A small classroom walking robot, 230 g in all, needs a front panel that ties its two hip housings to the joining pieces above them; these hold M3 nuts behind the panel at x = ±32.5 mm and at heights of ±6.5 and ±19.5 mm from the panel's centre. Pupils also fix parts of their construction kit to it, which uses 4 mm holes at 13 mm pitch on the same grid, and a sensor head begins 26 mm above the centre. The hips twist the panel with at most 0.15 N m each, the room is dry and below 30 °C, and 30 panels are needed a year.

The nuts already lie on the kit's 13 mm grid, so the panel can be one plain field of holes: six columns by four rows, 78 x 52 mm. Eight holes in the outer columns take the structural screws and the other sixteen are left for the pupils, wherever there is room for a nut behind.

It is PLA, printed flat and solid, 1.5 mm thick. Flat printing needs no support and lays the strands in the plane of the plate, so that bending by the hips pulls along the layers and not between them. The upper edge ends at 26 mm, where the sensor head starts.

The outer holes sit half a pitch from the edge, which leaves 4.5 mm of material beside a 4 mm hole. A corner radius of 6 mm runs almost concentric with the corner hole and keeps that margin round it. Each hole widens to 4.4 mm at both faces. The plate is symmetrical, so it can't be fitted the wrong way round.

The part in OpenSCAD (millimetres):

```openscad
// Front plate, lying on its back as it prints: x runs across the robot, y is height from the panel's centre, and z = 0 is the rear face.

$fn = 96;

PITCH = 13;
WALL = 1.5;
HOLE = 4;
MOUTH = 4.4;  // every hole of the grid widens at both faces
PLATE_RADIUS = 6;
eps = 0.01;

columns = 6;
rows = 4;

// Evenly spaced positions, centred on zero.
function row(count, pitch = PITCH) = [for (k = [0 : count - 1]) (k - (count - 1) / 2) * pitch];

module rounded_rectangle(width, height, radius) {
    offset(r = radius)
        square([width - 2 * radius, height - 2 * radius], center = true);
}

// The kit's hole, from z = 0 down through a wall.
module kit_hole(depth = WALL) {
    r = HOLE / 2;
    flare = (MOUTH - HOLE) / 2;
    rotate_extrude()
        polygon([
            [0, eps],
            [0, -depth - eps],
            [r + flare, -depth - eps],
            [r + flare, -depth],
            [r, flare - depth],
            [r, -flare],
            [r + flare, 0],
            [r + flare, eps]
        ]);
}

difference() {
    linear_extrude(height = WALL)
        rounded_rectangle(columns * PITCH, rows * PITCH, PLATE_RADIUS);
    for (x = row(columns), y = row(rows))
        translate([x, y, WALL])
            kit_hole();
}
```
